- Base plate of a 60 kg indoor robot; 100 a year.
- Datum: midpoint between the drive wheels; x/y in mm, y backward.
- Castors below: ±165/−186 and ±114/206, each four M6 on a 40 square. Together they carry 350 N.
- Tyres: 140 diameter, x 167 to 213. Their arms, x 140 to 162, pass up through the plate; axle ends and cables reach in to x 104.
- Arm pivots below, M6: ±124.7 and ±170.3, at y −121 and −89. Spring guides, M5: ±151/75.
- Deck posts, M6: ±108/±64.
- M4: bumper mounts ±88/−135, ±180/100; battery ±20/63, ±20/237; computer ±70/−93, ±70/−37; lidar ±99/−204, ±99/−160; relays ±68/−4, ±68/60; converter ±25/20.
- M3: two circuit boards in front, six bumper switches.
- The switches' leads come up through a rubber grommet at −122/−150, which takes a 20 hole.
- Bumper wall: 0/−257, 0/293, about ±267/−140 and ±214/149. The plate must stop it after 2.5 mm there.

Nearly everything in the base bolts to this plate, so it is one flat piece of mild steel S235, laser cut, drilled, tapped and coated. At 9.53 mm it gives the castors' M6 screws 7.5 mm of thread, so they need no nuts. It also puts 75 kg per square metre low down, where weight steadies the robot.

The outline has straight sides, about 10 mm or more inside the bumper's outer face. Six lobes of 60 mm radius reach out to 2.5 mm from the bumper's wall, one over each switch, and stop it.

The wheel wells are open to the sides and stepped: wide for the tyre, narrower for the arm, deepest at the axle end. They leave a neck 200 mm wide, 192 mm at the relay threads. If the front castors carried all 350 N, 0.2 m ahead, the neck would see 70 N m / 2,900 mm³ = 24 MPa.

The model, in CadQuery:

```python
"""Chassis plate. Its underside is z = 0, 65 over the floor and 5 under the wheels' axles; the heights in TRAY, the bumper, count from the floor."""

import math
import cadquery as cq

CHASSIS = 9.53
BASE_WALL = 3
CLEAR = {2.2: 2.6, 2.5: 2.9, 2.9: 3.4, 3: 3.4, 4: 4.5, 5: 5.5, 6: 6.6, 8: 9}
TRAY = ((32, 234, 234, 270, 3, 0.22), (35, 243, 245, 281, 3, 0.22), (43, 250, 254, 290, 3, 0.22), (56, 254, 258.5, 294.5, 3, 0.22), (85, 257.5, 262, 298, 3, 0.22))
LIDAR_Y = -182
CHASSIS_Z = 65
SWING_X = 140
SWING_W = 22
PIVOT_Y = -105
SPRING_Y = 75
BLOCK_W = 26
CHEEK_W = 14
BUSH_L = 25
BUSH_FLANGE = 2
BUSH_FLOAT = 0.3  # at each end of the bush, with the bolt tight on its shoulder
BATTERY = (250, 136, 98)
BATTERY_Y = 150
POWER_BOARD_Y = -172
COMPUTER_Y = -65
CHASSIS_BOARD_AT = (-172, -166)
BUMPER_SWITCH = (28, 16, 10)
PLUNGER = 14
BUMPER_TURNS, BUMPER_TRAVEL, BUMPER_STOP_R = (-90, -30, 210, 90, 28, 152), 2.5, 60  # degrees round the tray: three switches in front, three behind
CHASSIS_CORNERS = (-72, -56, -40, -18, 18, 45, 60, 75)  # degrees round the tray


def corners(x, y, about=(0, 0)):
    return [(about[0] + i * x, about[1] + j * y) for j in (-1, 1) for i in (1, -1)]


def pair(x, y=0):
    return [(x, y), (-x, y)]


def shifted(points, x, y):
    return [(u + x, v + y) for u, v in points]


CASTORS, TRAY_MOUNTS = [*pair(165, -186), *pair(114, 206)], [*pair(88, -135), *pair(180, 100)]  # the castors stand as far out as they can swivel, on a long wheelbase
POSTS = corners(108, 64)
CASTOR_HOLES = corners(20, 20)
UNIT_HOLES = corners(70, 28)
LIDAR_FEET = corners(99, 22)
STRAP_SCREWS, PIVOT_SCREWS = corners(20, BATTERY[1] / 2 + 19), pair(16)
RELAYS, RELAY_HOLES, SWITCH_HOLES, CHASSIS_PORT = pair(68, 28), pair(32), pair(10, -PLUNGER - BUMPER_SWITCH[1] / 2), (-122, -150)
POWER_HOLES = [*corners(70, 40), (-22, 28), (5, -37)]
CHASSIS_BOARD_HOLES = corners(30, 20)
BEAM_PORT_D = 20
CONVERTER_AT, CONVERTER_HOLES = (0, 20), [(0, 25), (0, -25)]
SIDES = (1, -1)


def fairing(rows):
    """The run between rows along the outline, and slopes that never overshoot them."""
    steps = [math.hypot(b[0] - a[0], max(abs(v - u) for u, v in zip(a[1:4], b[1:4]))) for a, b in zip(rows, rows[1:])]
    rates = [[(v - u) / h for u, v in zip(a, b)] for a, b, h in zip(rows, rows[1:], steps)]
    return steps, [rates[0], *([2 * p * q / (p + q) if p * q > 0 else 0 for p, q in zip(a, b)] for a, b in zip(rates, rates[1:])), rates[-1]]


def row_at(rows, run):
    (steps, slopes), k = fairing(rows), 0
    while k < len(steps) - 1 and run > steps[k]:
        run, k = run - steps[k], k + 1
    t, h = run / steps[k], steps[k]
    return [(1 + 2 * t) * (1 - t) ** 2 * a + t * (1 - t) ** 2 * h * p + t * t * (3 - 2 * t) * b + t * t * (t - 1) * h * q
            for a, b, p, q in zip(rows[k], rows[k + 1], slopes[k], slopes[k + 1])]


def root(rising, low, high):
    for _ in range(36):
        middle = (low + high) / 2
        low, high = (middle, high) if rising(middle) < 0 else (low, middle)
    return low


def run_at(rows, z):
    return root(lambda run: row_at(rows, run)[0] - z, 0, sum(fairing(rows)[0]))


def skin_point(rows, run, turn):
    """A point of the skin, turn radians round from +x."""
    z, half, front, back, n, narrowing = row_at(rows, run)
    c, s = math.cos(turn), math.sin(turn)
    r = (abs(c) ** n + abs(s) ** n) ** (-1 / n)
    return cq.Vector(half * (1 - narrowing * r * s) * r * c, (back if s > 0 else front) * r * s, z)


def skin_frame(rows, run, turn, offset=0):
    """The point that stands offset outside the skin, and the outward normal there."""
    point = skin_point(rows, run, turn)
    up = (skin_point(rows, run + 0.01, turn) - point).normalized()
    normal = (skin_point(rows, run, turn + 0.0001) - point).cross(up).normalized()
    return point + normal * offset, normal


def plan(rows, z, inset, turns):
    """The outline of a plate that stands inset inside a skin: straight sides with rounded corners."""
    half = [skin_frame(rows, run_at(rows, z), math.radians(turn), -inset)[0] for turn in turns]
    return outline(both_sides([(round(p.x), round(p.y), 40) for p in half]))


def outline(points):
    """A sketch through corners (x, y, radius)."""
    sketch = cq.Sketch().polygon([p[:2] for p in [*points, points[0]]])
    for x, y, radius in points:
        if radius:
            sketch = sketch.vertices(cq.selectors.NearestToPointSelector((x, y, 0))).fillet(radius).reset()
    return sketch


def both_sides(half):
    return [*((-x, y, r) for x, y, r in half[::-1] if x), *half]


def inside_tray(z, gap):
    """Places in plan under the chassis plate, with y outward, that gap short of the tray's wall at height z."""
    frames = [skin_frame(TRAY, run_at(TRAY, z), math.radians(turn), -BASE_WALL - gap) for turn in BUMPER_TURNS]
    return [cq.Location((point.x, point.y, 0), (0, 0, round(math.degrees(math.atan2(-normal.x, normal.y))))) for point, normal in frames]


BUMPER_SWITCHES, BUMPER_STOPS = inside_tray(CHASSIS_Z - BUMPER_SWITCH[2] / 2, 0.8), inside_tray(CHASSIS_Z, BUMPER_TRAVEL)


def patterns(points, centres):
    return [point for centre in centres for point in shifted(points, *centre)]


PIVOT_X, GUIDE_X = SWING_X - BUSH_FLANGE - BUSH_FLOAT, SWING_X + SWING_W / 2
CHEEK_X = PIVOT_X + BUSH_L + 2 * BUSH_FLOAT
BLOCK_FEET = [(s * x, PIVOT_Y + y) for s in SIDES for x in (PIVOT_X - BLOCK_W / 2, CHEEK_X + CHEEK_W / 2) for y, _ in PIVOT_SCREWS]
RELAY_PLACES, BASE_CONVERTER = ([cq.Location((x, y, 0), (0, 0, 90)) for x, y in points] for points in (RELAYS, [CONVERTER_AT]))
BASE_STANDOFFS = [(-x, POWER_BOARD_Y - y) for x, y in POWER_HOLES] + shifted(CHASSIS_BOARD_HOLES, *CHASSIS_BOARD_AT)


def in_plan(places, points):
    return [(place * cq.Location((x, y, 0))).toTuple()[0][:2] for place in places for x, y in points]


# wheel wells
well = [(280, -78, 0), (132, -78, 5), (132, -22, 5), (100, -22, 8), (100, 22, 8), (132, 22, 5), (132, 48, 8), (165, 48, 5), (165, 78, 8), (280, 78, 0)]
wells = [outline([(s * x, y, r) for x, y, r in well]) for s in SIDES]

plate = (
    cq.Workplane("XY")
    .placeSketch(plan(TRAY, CHASSIS_Z, 10, CHASSIS_CORNERS))
    .extrude(CHASSIS)
    .pushPoints(in_plan(BUMPER_STOPS, [(0, -BUMPER_STOP_R)]))  # a lobe over each switch stops the bumper
    .circle(BUMPER_STOP_R)
    .extrude(CHASSIS)
    .cut(cq.Workplane("XY").placeSketch(*wells).extrude(CHASSIS))
)

# Holes (diameter, points)
holes = (
    (6, patterns(CASTOR_HOLES, CASTORS)), (CLEAR[6], POSTS + BLOCK_FEET), (CLEAR[5], pair(GUIDE_X, SPRING_Y)), (BEAM_PORT_D, [CHASSIS_PORT]),
    (4, shifted(STRAP_SCREWS, 0, BATTERY_Y) + TRAY_MOUNTS + shifted(UNIT_HOLES, 0, COMPUTER_Y) + shifted(LIDAR_FEET, 0, LIDAR_Y) + in_plan(RELAY_PLACES, RELAY_HOLES)),
    (CLEAR[4], in_plan(BASE_CONVERTER, CONVERTER_HOLES)), (3, BASE_STANDOFFS + in_plan(BUMPER_SWITCHES, SWITCH_HOLES)))
for d, points in holes:
    plate = plate.cut(cq.Workplane("XY").pushPoints(points).circle(d / 2).extrude(CHASSIS))

result = plate
```
